This shaft moves the carriage of a syringe pump through a half nut with a right-hand M10 × 1 thread. Measured from the front block's face, it runs in an 8 × 6 mm ball bearing at 0 to 6 mm, an 8 mm thrust bearing at 9 to 14 mm with a 4 mm thick M8 × 1 locknut behind it, and a pulley of 6 mm bore from 18.5 to 28.5 mm with an M4 set screw at its middle; on the other side the nut works from 21 to 161 mm and a bearing of 6 mm bore sits at 179 to 184 mm. It carries 360 N of pull and 350 N mm of torque, must be held from turning while the locknut is tightened, is wiped with ethanol, and is needed 400 times a year. The thrust bearing, locknut and pulley go on over the screw's end when it is already in the front block, in a pocket that stops 37 mm from the block's face.

Stresses are low: 360 N on the 6.8 mm core of the M8 × 1 thread is 10 MPa, and 350 N mm in the 6 mm end is 8 MPa. So corrosion and machining decide, and 303 stainless, turned from bar, suits both.

The screw is 210 mm long. Its 10 mm body ends in a shoulder against the ball bearing, so the locknut can preload the two bearings against each other. The 8 mm journal is 18.5 mm long, threaded M8 × 1 over its last 6.5 mm.

The main thread covers the nut's whole path and runs out into a groove 3 mm wide and 8.5 mm across. Between groove and shoulder is 8 mm of plain body with a 3 mm cross hole, where a pin holds the screw against the spanner.

The pulley end has a flat 0.5 mm deep for the set screw. It is 7.5 mm long and stops at 26 mm, 2.5 mm inside the pulley: that leaves 11 mm to the pocket's end, and the 10 mm pulley just passes. The tail journal is 6 mm long and takes its bearing with a light press.

The model, in build123d:

```python
"""Lead screw."""

from math import radians, tan
from build123d import *

END_X = -114
HOLDER_X = 65
PUSHER_X = -11.5
SCREW_D, LEAD, THREAD_ANGLE = 10, 1, 60
ROOT_D = 8.7
THREAD_TIP = 0.1
THREAD_END = -8
RUN_OUT = (8.5, 3)
TOMMY_D, TOMMY_X = 3, -4  # a pin in here holds the screw against the spanner
MAIN_BEARING = (8, 19, 6)
TAIL_BEARING = (6, 13, 5)
TAIL_PRESS = 0.005
PULLEY_X, PULLEY_L, PULLEY_SEAT, PULLEY_BORE, FLAT, FLAT_L = 18.5, 10, 7.5, 6, 0.5, 6
TAIL_X = END_X - HOLDER_X
THREAD_START = TAIL_X - (END_X - PUSHER_X + LEAD / 2) % LEAD  # in mesh with the half nut
BELT_X = PULLEY_X + PULLEY_L / 2
CHAMFER = 0.4
UP = (Align.CENTER, Align.CENTER, Align.MIN)
SCREW_STEPS = [(TAIL_BEARING[0] + TAIL_PRESS, TAIL_BEARING[2] + 1), (SCREW_D, THREAD_END - RUN_OUT[1] - TAIL_X - 1), RUN_OUT,
               (SCREW_D, -THREAD_END), (MAIN_BEARING[0], PULLEY_X), (PULLEY_BORE, PULLEY_SEAT)]


def thread_turn(root_d, mouth_d):
    """One turn of the thread's groove along z, from +x."""
    root, mouth, tip = root_d / 2, mouth_d / 2, THREAD_TIP / 2
    half = tip + abs(mouth - root) * tan(radians(THREAD_ANGLE / 2))
    with BuildPart() as groove:
        with BuildLine():
            Helix(LEAD, LEAD, root)
        with BuildSketch(Plane.XZ):
            Polygon((root, -tip), (mouth, -half), (mouth, half), (root, tip), align=None)
        sweep(is_frenet=True)
    return groove.part


def turned(steps, start=0, chamfers=CHAMFER):
    """A stepped shaft along z, from (diameter, length) pairs."""
    with BuildPart() as shaft:
        for d, length in steps:
            with Locations((0, 0, start)):
                Cylinder(d / 2, length, align=UP)
            start += length
        ends = shaft.edges().filter_by(GeomType.CIRCLE).group_by(Axis.Z)
        chamfer(ends[0] + ends[-1], chamfers)
    return shaft.part


with BuildPart() as screw:
    add(turned(SCREW_STEPS, TAIL_X - TAIL_BEARING[2]))
    with Locations((0, FLAT - PULLEY_BORE, BELT_X)):  # flat for the pulley's set screw
        Box(PULLEY_BORE, PULLEY_BORE, FLAT_L, mode=Mode.SUBTRACT)
    with Locations(Pos(0, 0, TOMMY_X) * Rot(90, 0, 0)):
        Hole(TOMMY_D / 2)
    groove = thread_turn(ROOT_D, SCREW_D + 0.1)
    with Locations([(0, 0, THREAD_START + n * LEAD) for n in range(int((THREAD_END - THREAD_START) / LEAD) - 1)]):
        add(groove, mode=Mode.SUBTRACT)

result = screw.part
```
